The whole print unit of a ground printer hangs from one part on the slide of a bought lift module. It weighs up to 75 N, centred about 100 mm in front, and reverses sideways at 7 m/s².

Datum: midway between the slide's two 5 mm dowels, which stand 124 ±0.14 mm apart on a level line. Every module must fit every part, without play that tilts the head.
- Slide: four M5 threads, 124 by 80 mm about the datum.
- Head's floor plate, 8 mm thick: its top face lies 242 mm below, held from underneath by M4 screws at -60, 0 and 60 mm and located by 3 mm pins at ±45.
- Two ribs in front: M4 at ±52 mm, 174 and 217 mm down.
- Circuit board in front: M3 at ±55 mm, 32 and 112 mm down.
- Housing, 157 mm wide inside up to 64.5 mm above the datum: M4 at ±69.5 mm, 66 and 174 mm down, with some freedom to align.

100 a year, outdoors in dry weather.

Holes in the face and the lower edge must agree with each other, and the plate rides on a fast carriage. I mill it from 8 mm 6061-T6. Eight millimetres is also what the lower edge needs to take M4 threads and 3 mm pins.

Two round holes would jam on some slides, since the dowel pitch varies by up to 0.14 mm either way. The left dowel gets a reamed 5.05 mm hole. The right one gets a level slot, 5.05 wide and 7 long, which lets it move almost 1 mm sideways but hardly at all up or down. The head therefore stays level. Both are masked from the powder coat.

The plate is 155 mm wide, so the housing slides over it with 1 mm each side. Above the housing it narrows to a 100 mm neck that ends 208 mm above the datum. The housing's screws pass 5.5 mm holes and can shift to align. The unit's 8 N m stresses the full section by about 5 MPa.

The model, in CadQuery:

```python
"""Lift plate. The brief's datum is at (0, -132, 262), on the face that meets the slide; z points up and the head lies toward -y."""

import math
import cadquery as cq

BOTH = (-1, 1)
PITCH = {3: 0.5, 4: 0.7, 5: 0.8, 6: 1, 8: 1.25, 10: 1.5, 12: 1, 18: 1, 22: 1}  # fine threads from M12 up
CLEAR = {3: 3.4, 4: 4.5, 5: 5.5, 6: 6.6, 8: 9, 10: 11}  # ISO 273, medium
DRILL_POINT = 140


def grid(dx, dy, x=0, y=0):
    """The corners of a rectangle about (x, y)."""
    return [(x + i * dx / 2, y + j * dy / 2) for i in BOTH for j in BOTH]


def row(pitch, count, middle=0):
    return [middle + pitch * (k - (count - 1) / 2) for k in range(count)]


SHEET = 1.5
COLUMN_W = 110
SLIDE_MID = 262
SLIDE_T = 12
SLIDE_GAP = 1
SLIDE_X = COLUMN_W / 2 + SLIDE_GAP + SLIDE_T / 2
LIFT_Y, LIFT_T, LIFT_TOP, LIFT_NECK = -132, 8, 470, 100
SLIDE_SCREWS, SLIDE_DOWELS = grid(2 * SLIDE_X, 80, 0, SLIDE_MID), [(s * SLIDE_X, SLIDE_MID) for s in BOTH]
DOWEL_SLIP, DOWEL_SLOT_L = 5.05, 7  # hole H7, the slot's width +-0.02
HEAD_W = 160
HEAD_Z = 12
TOWER_TOP = 328
HEAD_IN = HEAD_W - 2 * SHEET
LIFT_W = HEAD_IN - 2  # the housing slides over it with 1 of play a side, and is screwed to its face by lugs
HEAD_FLOOR = HEAD_Z + LIFT_T
HEAD_RIB_XS = row(104, 2)
HEAD_RIB_ZS = (45, 88)
DATUM_D = 3
FLOOR_SCREW_XS, FLOOR_DOWEL_XS = row(60, 3), row(90, 2)
CHEEK_LUG_HOLE = 9
CHEEK_SCREW_ZS = (88, 196)
CHEEK_SCREWS = [(s * (HEAD_IN / 2 - CHEEK_LUG_HOLE), z) for s in BOTH for z in CHEEK_SCREW_ZS]
HEAD_BOARD, HEAD_BOARD_Z = (120, 90), 190
BOARD_RIM = 5


def board_holes(size, x=0, y=0):
    return grid(size[0] - 2 * BOARD_RIM, size[1] - 2 * BOARD_RIM, x, y)


LIFT_MID = LIFT_Y - LIFT_T / 2
RIB_SCREWS = [(x, z) for x in HEAD_RIB_XS for z in HEAD_RIB_ZS]


def floor_holes(xs, d, depth, core, core_depth):
    """Blind holes up into the plate's lower edge, each with its core hole and drill point."""
    tip = core_depth + core / 2 / math.tan(math.radians(DRILL_POINT / 2))
    hole = (
        cq.Workplane("XZ")
        .polyline([(0, 0), (d / 2, 0), (d / 2, depth), (core / 2, depth), (core / 2, core_depth), (0, tip)])
        .close()
        .revolve(360, (0, 0), (0, 1))
        .val()
    )
    return (
        cq.Workplane("XY", origin=(0, LIFT_MID, HEAD_FLOOR))
        .pushPoints([(x, 0) for x in xs])
        .eachpoint(lambda loc: hole.moved(loc), True)
    )


shoulder = TOWER_TOP - SHEET
half = [(LIFT_W / 2, HEAD_FLOOR), (LIFT_W / 2, shoulder), (LIFT_NECK / 2, shoulder + 30), (LIFT_NECK / 2, LIFT_TOP)]

plate = (
    cq.Workplane("XZ", origin=(0, LIFT_Y, 0))
    .polyline(half + [(-x, z) for x, z in half[::-1]])
    .close()
    .extrude(LIFT_T)
    .edges("|Y")
    .filter(lambda e: e.Center().z > shoulder + 1)
    .fillet(10)
)

# dowel hole and slot
plate = plate.pushPoints(SLIDE_DOWELS[:1]).circle(DOWEL_SLIP / 2).cutBlind(LIFT_T)
plate = plate.pushPoints(SLIDE_DOWELS[1:]).slot2D(DOWEL_SLOT_L, DOWEL_SLIP).cutBlind(LIFT_T)

# screw holes through the plate
plate = plate.pushPoints(RIB_SCREWS).circle(CLEAR[4] / 2).cutBlind(LIFT_T)
plate = plate.pushPoints(SLIDE_SCREWS + CHEEK_SCREWS).circle(CLEAR[5] / 2).cutBlind(LIFT_T)
plate = plate.pushPoints(board_holes(HEAD_BOARD, 0, HEAD_BOARD_Z)).circle(3 / 2).cutBlind(LIFT_T)

# tapped and reamed holes for the floor
plate = plate.cut(floor_holes(FLOOR_SCREW_XS, 4, 11, 4 - PITCH[4], 11 + math.ceil(3 * PITCH[4])))
plate = plate.cut(floor_holes(FLOOR_DOWEL_XS, DATUM_D - 0.02, 8, DATUM_D - 0.2, 8 + 0.5))

result = plate
```
